A 155 g quadcopter stands on two landing skids, one on each side. Each plugs into two sockets in the body, 79.2 mm apart fore and aft and 39.6 mm from the aircraft's centreline. The socket mouths face down, 55.5 mm above the floor. They measure 5.2 mm across the aircraft by 4.2 mm along it, with ends rounded to a 2.1 mm radius, are 10.1 mm deep, narrow by 0.6 degrees a side and open into free space above.

The skid must go in by hand without tools or glue. A firm pull or a bad landing should free it rather than crack the body. Falls from a metre onto wood are normal. Between the skids hangs a camera that reaches within 13.5 mm of the floor, so the stance must be steady.

Falls and a peg that must flex both point to polypropylene, injection moulded. One loop joins the two sockets, so a knock at either end is shared. It lies on its side in the mould, with the parting along its bow.

The bar is 4.4 x 3 mm low down and thickens to 6.2 x 4.6 mm at the sockets, where bending is greatest. It bows 4.8 mm outward, which puts the feet of the two skids 88.8 mm apart. Two pads, 3.4 x 7 mm, touch the floor near the ends.

Each peg is 5 x 4 mm and 12.5 mm long, with a 1.7 mm slit over its last 7.2 mm. Small barbs catch above the socket by 0.45 mm a side, and by 0.51 mm at their corners, where the socket's rounded ends close in. Going in, each leg bends by those 0.51 mm. The leg is D-shaped, with its outer face 0.62 mm from the neutral axis, so the strain is about 3 x 0.62 x 0.51 / 5.3² = 3.4%, which polypropylene takes repeatedly. The barbs slope both ways, so a firm pull frees them.

CAD program (CadQuery, mm):

```python
"""Skid."""

import math
import cadquery as cq

SEAM = 80  # above the floor
FINE_DRAFT = 0.6  # taper of the pegs, degrees a side
SHOE_S = 56
SHOE_BOTTOM = -24.5
SHOE_TOP = -14.4
SKID_TOP = SEAM + SHOE_BOTTOM
SKID_XY = SHOE_S / math.sqrt(2)
SKID_LINE = ((SKID_XY, SKID_TOP), (42, 44), (45.5, 28), (48, 13), (48.2, 6.5), (46, 3.2), (41, 2.6), (30, 2.6), (15, 2.6))
SKID_X, SKID_SECTION, SKID_ROOT = 44.4, (4.4, 3), (6.2, 4.6)
SKID_FOOT_Y, SKID_FOOT = 45, (3.4, 7, 3.6)
SKID_PEG, SKID_SLIT, SKID_BARB = (5, 4), (1.7, 7.2), (2, 0.55, 2.4)  # split snap peg that a firm pull frees; barb as width, reach, length


def tan(degrees):
    return math.tan(math.radians(degrees))


def oval(centre, normal, across, wide, high):
    """An elliptic section, wide along across."""
    circle = cq.Wire.makeCircle(0.5, cq.Vector(0, 0, 0), cq.Vector(0, 0, 1))
    ellipse = circle.transformGeometry(cq.Matrix([[wide, 0, 0, 0], [0, high, 0, 0], [0, 0, 1, 0]]))
    return ellipse.moved(cq.Location(cq.Plane(centre, across, normal)))


def skid_bow(z):
    return SKID_X - (SKID_X - SKID_XY) * (min(max(z, 0), SKID_TOP) / SKID_TOP) ** 2.5


def skid_section(z):
    return [low + (root - low) * (z / SKID_TOP) ** 2 for low, root in zip(SKID_SECTION, SKID_ROOT)]


def make_peg():
    (barb_wide, barb_reach, barb_long), neck = SKID_BARB, SEAM + SHOE_TOP
    tip, flank = neck + barb_long, SKID_PEG[1] / 2 - (neck - SKID_TOP) * tan(FINE_DRAFT)
    half = [(flank - 0.25, neck), (flank + barb_reach, neck + 0.5), (flank + barb_reach, neck + 0.8), (flank - 0.25, tip)]
    barbs = (
        cq.Workplane("YZ")
        .polyline([*half, *((-y, z) for y, z in half[::-1])])
        .close()
        .extrude(barb_wide / 2, both=True)
    )
    slit = (
        cq.Workplane("XY")
        .workplane(offset=tip - SKID_SLIT[1])
        .box(2 * SKID_PEG[0], *SKID_SLIT, centered=(True, True, False))
    )
    return (
        cq.Workplane("XY")
        .workplane(offset=SKID_TOP)
        .slot2D(*SKID_PEG)
        .extrude(tip - SKID_TOP, taper=FINE_DRAFT)
        .union(barbs)
        .cut(slit)
    )


def make_skid():
    points = [*((0, -y, z) for y, z in SKID_LINE), *((0, y, z) for y, z in SKID_LINE[::-1])]
    line = cq.Edge.makeSpline([cq.Vector(*p) for p in points])
    places = [(line.positionAt(k / 48), line.tangentAt(k / 48)) for k in range(2, 47)]
    tops = [oval((SKID_XY, side * SKID_XY, SKID_TOP), (0, 0, side), (1, 0, 0), *SKID_ROOT) for side in (-1, 1)]
    ovals = [oval((skid_bow(p.z), p.y, p.z), way, (1, 0, 0), *skid_section(p.z)) for p, way in places]
    bow = cq.Solid.makeLoft([tops[0], *ovals, tops[1]])
    peg = make_peg()
    feet = (
        cq.Workplane("XY")
        .pushPoints([(SKID_X, -SKID_FOOT_Y + 1), (SKID_X, SKID_FOOT_Y - 1)])
        .slot2D(SKID_FOOT[1], SKID_FOOT[0], 90)
        .extrude(SKID_FOOT[2])
    )
    return (
        cq.Workplane(obj=bow)
        .union(peg.translate((SKID_XY, -SKID_XY, 0)))
        .union(peg.translate((SKID_XY, SKID_XY, 0)))
        .union(feet)
    )


result = make_skid()
```
